We need 60 bars a year that pull no. 50 ISO 297 tool shanks into a milling spindle and push them out again when undone, worked from above with a 24 mm socket at 100 N m. Heights count from the spindle's nose face: the seated shank ends at 126.8 mm and has 47 mm of M24 thread, the spindle's 29 mm bore runs up to a flat seat at 562 mm, and above that a 40.5 mm room is closed by a screwed-in keeper with a 28.2 mm hole, whose underside is at 573 mm and top at 595 mm. A cap leaves room up to 611 mm, the bar turns with the spindle at up to 1,500 rpm, and some oil and coolant reach it.

One bar has to pull and push, so it carries a collar that is trapped between the spindle's seat and the keeper. The collar is 39 mm across and 10 mm thick, which leaves 1 mm of lift: undone, it soon meets the keeper, and further turning drives the shank out.

At 100 N m the pull is about 100 / (0.2 × 0.024) = 21 kN, or 21,000 / 353 mm² = 59 N/mm² in the M24 thread. The bar is turned from heat-treated 42CrMo4 and blackened. It is 518 mm long and enters the shank by 36 mm. Its 50 mm of thread reaches 14 mm past the shank's end, so the shank can't jam on the plain bar.

The 28 mm head turns in the keeper's hole, which centres it. The 24 mm hexagon is milled within that diameter, so the keeper passes over it, and it stands just above the keeper for the socket.

The part in FreeCAD (millimetres):

```python
"""Drawbar. Its collar draws against the spindle; undone, it meets the keeper and pushes the tool out of the taper.
The origin is the middle of its lower end, 91 mm above the spindle's nose face. Heights named _Z count from the head's swivel axis, 340 mm above that face."""

import math
import FreeCAD as App
import Part
from FreeCAD import Vector

CENTRE_D = 6  # 60 degree centre holes, DIN 332
CENTRE_DEPTH = CENTRE_D / 2 / math.tan(math.radians(30))
NOSE_Z = (-340, -297)
SHANK_L, DRAWBAR_ENTRY = 126.8, 36  # an ISO 297 / DIN 2080 no. 50 shank, which has 47 of M24 thread
DRAWBAR_D = 24
DRAWBAR_Z = (round(NOSE_Z[0] + SHANK_L - DRAWBAR_ENTRY), 269)
DRAWBAR_COLLAR_D = 39
DRAWBAR_COLLAR_Z = (222, 232)
DRAWBAR_HEAD_D, DRAWBAR_AF, DRAWBAR_HEX_H = 28, 24, 13


def span(pair):
    return pair[1] - pair[0]


def outline(*corners):
    """A closed outline. A third number rounds that corner, or chamfers it if negative."""
    points = [Vector(corner[0], 0, corner[1]) for corner in corners]
    edges = []
    first = last = None
    for i, corner in enumerate(corners):
        point = points[i]
        start = end = point
        if len(corner) == 3:
            size = corner[2]
            before = (points[i - 1] - point).normalize()
            after = (points[(i + 1) % len(points)] - point).normalize()
            half = before.getAngle(after) / 2
            setback = size / math.tan(half) if size > 0 else -size
            start, end = point + before * setback, point + after * setback
        if last is None:
            first = start
        else:
            edges.append(Part.LineSegment(last, start).toShape())
        if len(corner) == 3:
            if size > 0:
                middle = point + (before + after).normalize() * (size / math.sin(half) - size)
                edges.append(Part.Arc(start, middle, end).toShape())
            else:
                edges.append(Part.LineSegment(start, end).toShape())
        last = end
    edges.append(Part.LineSegment(last, first).toShape())
    return Part.Face(Part.Wire(edges))


def turned(*corners, zero=0):
    """Half the section of a round piece, as (diameter, height); the height 'zero' becomes the piece's origin."""
    return outline(*[(d / 2, z - zero, *edge) for d, z, *edge in corners])


def milled_hexagon(part, flats, z, height):
    radius = flats / 2 / math.cos(math.radians(30))
    corners = [Vector(radius * math.cos(math.radians(a)), radius * math.sin(math.radians(a)), z) for a in range(0, 360, 60)]
    hexagon = Part.Face(Part.makePolygon(corners + corners[:1])).extrude(Vector(0, 0, height))
    waste = Part.makeCylinder(flats, height, Vector(0, 0, z)).cut(hexagon)
    return part.cut(waste)


def drawbar_blank():
    (tip, top), (seat, back) = DRAWBAR_Z, DRAWBAR_COLLAR_Z
    section = turned((0, tip + CENTRE_DEPTH), (CENTRE_D, tip), (DRAWBAR_D, tip, -2), (DRAWBAR_D, seat, 2), (DRAWBAR_COLLAR_D, seat, -0.5), (DRAWBAR_COLLAR_D, back, -0.5),
                     (DRAWBAR_HEAD_D, back), (DRAWBAR_HEAD_D, top, -1.5), (0, top), zero=tip)
    # Start the turn at the middle of a flat, so that the seam splits no corner of the hexagon
    section = section.rotated(Vector(0, 0, 0), Vector(0, 0, 1), 30)
    return section.revolve(Vector(0, 0, 0), Vector(0, 0, 1), 360)


result = milled_hexagon(drawbar_blank(), DRAWBAR_AF, span(DRAWBAR_Z) - DRAWBAR_HEX_H, DRAWBAR_HEX_H)
Part.show(result)
```
